- The front half of a coloured band round the foot of a robot's camera mast. It fills the gap between roof plinth and cap, and should show the company's red from ahead.
- Datum: the mast's axis, at the plinth's top face.
- Plinth: an oval top with half axes of 173 (forward) and 95. Its sides lean out by 12 degrees downward and meet the roof 38 below.
- Cap: sits 10 above the plinth. One M5 screw passes down through cap and band into the plinth, 138 ahead of the axis.
- At both sides, a tab of the cap fills the first 6 mm ahead of the axis.
- A rubber boot lies on the plinth, out to a radius of 82.
- The mast is already in place when the band goes on.
- Sun and rain, no load. 150 a year.

With the mast standing, a closed ring could not be put on, so the band is split, and this half slides on from the front. It carries nothing, and 150 a year pay for no mould. It is printed in ASA, which stands up to sun, then filled and painted red.

The band follows the plinth's oval, 10 high and 10 wide. Its inner half axis to the side is 85, which leaves 3 mm round the rubber boot. Its ends stop 6.4 from the axis, 0.4 short of the cap's tabs. In front a pad, 18 wide, reaches inward round a 5.5 mm hole, so the cap's screw clamps the band as well.

A 10 mm stripe is hard to see from ahead. A pointed bib, 3 mm thick, therefore hangs from the front of the band. It follows the plinth's lean with a gap of 0.4, and its rounded tip ends about 28 below the band, clear of the roof.

The part in build123d (millimetres):

```python
"""Front ring.

x is forward and z up; the origin lies 80 ahead of the mast's axis and 583 below the plinth's top face.
"""

import math
from build123d import *

Z = Vector(0, 0, 1)
PITCH = {2.5: 0.45, 3: 0.5, 4: 0.7, 5: 0.8, 6: 1, 8: 1.25, 10: 1.5, 12: 1.75}
CLEAR = {2.5: 2.9, 3: 3.4, 4: 4.5, 5: 5.5, 6: 6.6, 8: 9, 10: 11}


def tan(degrees):
    return math.tan(math.radians(degrees))


PAN_X = -80
TURRET_A = 173
TURRET_B = 95
TURRET_Z = 583
TURRET_LEAN = 12
RING_H = 10
CAP_SCREW_X = 138
BIB_T = 3
CAP_TAB = 6
CAP_Z = TURRET_Z + RING_H


def along(at, way):
    """The place at which a piece's z axis points that way."""
    return Plane(Vector(at), z_dir=Vector(way)).location


def outline(corners, inset=0):
    """A face from corners (x, y, radius), counter-clockwise, moved inward by inset; the radii follow."""
    points, radii, n = [], [], len(corners)
    for k, corner in enumerate(corners):
        before, here, after = (Vector(corners[j % n][:2]) for j in (k - 1, k, k + 1))
        a, b = (here - before).normalized(), (after - here).normalized()
        points.append(here + Z.cross(a + b) * (inset / (1 + a.dot(b))))
        radii.append(corner[2] - inset * math.copysign(1, a.cross(b).Z) if len(corner) > 2 and corner[2] else 0)
    face = Face(Wire.make_polygon(points))
    for point, radius in zip(points, radii):
        if radius > 0:
            face = face.fillet_2d(radius, [face.vertices().sort_by_distance(point)[0]])
    return face


def prism(face, plane, length):
    """That face, laid on the plane and extruded along its normal."""
    return Solid.extrude(plane * face, plane.z_dir * length)


def block(x0, x1, y0, y1, z0, z1):
    return Solid.make_box(abs(x1 - x0), abs(y1 - y0), abs(z1 - z0), Plane((min(x0, x1), min(y0, y1), min(z0, z1))))


def turned(profile):
    """The solid that a profile of (radius, z) gives about z."""
    return Solid.revolve(Plane.XZ * Face(Wire.make_polygon(profile)), 360, Axis.Z)


def hole(at, way, d, depth, **more):
    """One hole: its mouth, its way into the piece, and tap, through, ream, sink or counterbore (d, depth) if it has them."""
    return dict(at=Vector(at), way=Vector(way).normalized(), d=d, depth=depth, **more)


def hole_depth(h):
    """The depth at full diameter: a blind thread has room for the tap's lead."""
    return h["depth"] + (3 * PITCH[h["d"]] if h.get("tap") and not h.get("through") else 0)


def drill(holes):
    """Cuts holes in the piece that is being built."""
    tools = []
    for h in holes:
        r, depth = h["d"] / 2, h["depth"]
        mouth = [(0, -0.5), (r, -0.5)]
        if "sink" in h:
            mouth = [(0, -0.5), (h["sink"] / 2, -0.5), (h["sink"] / 2, 0), (r, h["sink"] / 2 - r)]
        if "counterbore" in h:
            wide, deep = h["counterbore"]
            mouth = [(0, -0.5), (wide / 2, -0.5), (wide / 2, deep), (r, deep)]
        end = [(r, depth), (0, depth)]
        if h.get("tap") and not h.get("through"):
            core = r - PITCH[h["d"]] / 2
            end = [(r, depth), (core, depth), (core, hole_depth(h)), (0, hole_depth(h) + core * tan(31))]
        tools.append(along(h["at"], h["way"]) * turned(mouth + end))
    add(tools, mode=Mode.SUBTRACT)


def turret_form(inset):
    """The oval plinth on the roof; it leans out toward its foot."""
    with BuildPart() as plinth:
        for z in (TURRET_Z - 100, TURRET_Z - inset):
            out = (TURRET_Z - z) * tan(TURRET_LEAN) - inset / math.cos(math.radians(TURRET_LEAN))
            with BuildSketch(Plane((PAN_X, 0, z))):
                Ellipse(TURRET_A + out, TURRET_B + out)
        loft()
        if inset:
            fillet(plinth.faces().sort_by(Axis.Z)[-1].edges(), 3)
    return plinth.part


def turret_half(side, start=0.4):
    return block(PAN_X + side * start, PAN_X + side * 250, -150, 150, 500, 700)


side = 1

x = PAN_X + side * CAP_SCREW_X
with BuildPart() as ring:
    with BuildSketch(Plane((PAN_X, 0, TURRET_Z))):
        Ellipse(TURRET_A, TURRET_B)
        Ellipse(TURRET_A - 10, TURRET_B - 10, mode=Mode.SUBTRACT)
        with Locations((side * (CAP_SCREW_X + 10), 0)):
            Rectangle(38, 18)
    extrude(amount=RING_H)
    if side > 0:
        bib = outline([(-36, TURRET_Z + 2), (-18, TURRET_Z - 4, 20), (0, TURRET_Z - 40, 10), (18, TURRET_Z - 4, 20), (36, TURRET_Z + 2), (36, TURRET_Z + 4), (-36, TURRET_Z + 4)])
        skin = Pos(BIB_T + 0.4, 0, 0) * turret_form(0) - Pos(0.4, 0, 0) * turret_form(0)
        add(skin & prism(bib, Plane.YZ, 150))
        with BuildSketch(Plane((PAN_X, 0, TURRET_Z))):
            with Locations((BIB_T + 0.4, 0)):
                Ellipse(TURRET_A, TURRET_B)
            Ellipse(TURRET_A - 5, TURRET_B - 5, mode=Mode.SUBTRACT)
            with Locations((TURRET_A, 0)):
                Rectangle(60, 64, mode=Mode.INTERSECT)
        extrude(amount=RING_H)
    add(turret_half(side, CAP_TAB + 0.4), mode=Mode.INTERSECT)
    drill([hole((x, 0, CAP_Z), -Z, CLEAR[5], RING_H + 1)])

result = ring.part
```
